The underside of our turbo pump needs a lid that also carries the spindle's lower bearing. Take z up from the pump's underside. The pump body offers a recess 66.4 mm across and 5 mm deep, then a 40 mm bore, with four M4 threads on a 54 mm circle. The motor starts at z 20. The bearing is 19 mm across and 6 wide, sits at z 10 to 16 and must float in a 19 x 1.5 O-ring round its middle. Under it go a spring cup and a wave spring that pushes up with 25 N; the cup's boss must land on your part at z 7.5. Vacuum is on the inside, room air outside, and the pump stands on a flat deck. Bearing and bore must be concentric, as the spindle turns at 80,000 rpm. Quantity: 500 a year.

Concentricity decides how this is made: spigot and bearing seat are turned in one chucking, from 6061-T6, the metal of a light part that only sees vacuum and a small spring.

The spigot is 39.97 mm in the 40 mm bore and runs up to z 17, 3 mm short of the motor. Its groove, 37 mm across, squeezes a 2 mm O-ring by 25%. The bearing's seat is 19.1 mm, so the bearing doesn't touch metal; a 21.3 mm groove at z 12 to 14 holds its O-ring at 23% squeeze. The seat's floor at z 7.5 takes the spring and is the stop for the cup.

Air pushes the lid inward with about 0.1 x π/4 x 40² = 126 N, so the four M4 screws only have to hold the 25 N spring when the pump is vented. They are countersunk, and the outer face sits 0.3 mm inside the recess, so nothing touches the deck.

The model, in build123d:

```python
"""Bottom cover."""

from build123d import *

CUT = Mode.SUBTRACT
CLEAR = {3: 3.4, 4: 4.5, 5: 5.5, 6: 6.6, 8: 9}
SQUEEZED = 0.75  # depth of an O-ring's seat, in cords
MOTOR_BORE = 40
LID_D = 66
LID_T = 5
SPINDLE_BEARINGS = (10, 69)
SPINDLE_SEAT = 19.1
CUP_FLOOR = 7.5
LID_GROOVE = MOTOR_BORE - 4 * SQUEEZED, 8, 10.7


def around(d, count, start=0, z=0):
    return [Rot(0, 0, start + 360 / count * k) * Pos(d / 2, 0, z) for k in range(count)]


FLIP = Rot(180, 0, 0)
LID_SCREWS = [p * FLIP for p in around(54, 4, 45, LID_T)]


def rod(d, z0, z1, mode=Mode.ADD):
    with Locations((0, 0, (z0 + z1) / 2)):
        Cylinder(d / 2, abs(z1 - z0), mode=mode)


def bore(d, z0, z1):
    rod(d, z0, z1, CUT)


def turned(*points, mode=Mode.ADD):
    """Revolves a half section given as (diameter, z)."""
    with BuildSketch(Plane.XZ) as half:
        Polygon(*[(d / 2, z) for d, z in points], align=None)
    revolve(half.sketch, Axis.Z, mode=mode)


def groove(d, z0, z1, outside=100):
    turned((d, z0), (outside, z0), (outside, z1), (d, z1), mode=CUT)


def countersunk(d, top):
    """ISO 10642 seat, through to z = 0."""
    with Locations((0, 0, top)):
        CounterSinkHole(CLEAR[d] / 2, 1.12 * d, top, 90)


def damper_groove(bearing_z):
    return 21.3, bearing_z + 2, bearing_z + 4


spigot, top = MOTOR_BORE - 0.03, SPINDLE_BEARINGS[0] + 7
with BuildPart() as lid:
    turned((0, 0.3), (LID_D, 0.3), (LID_D, LID_T), (spigot, LID_T), (spigot, top - 1), (spigot - 1, top), (0, top))
    groove(*LID_GROOVE)
    bore(SPINDLE_SEAT, CUP_FLOOR, top)
    bore(*damper_groove(SPINDLE_BEARINGS[0]))
    with Locations(LID_SCREWS):
        countersunk(4, LID_T - 0.3)

result = lid.part
```
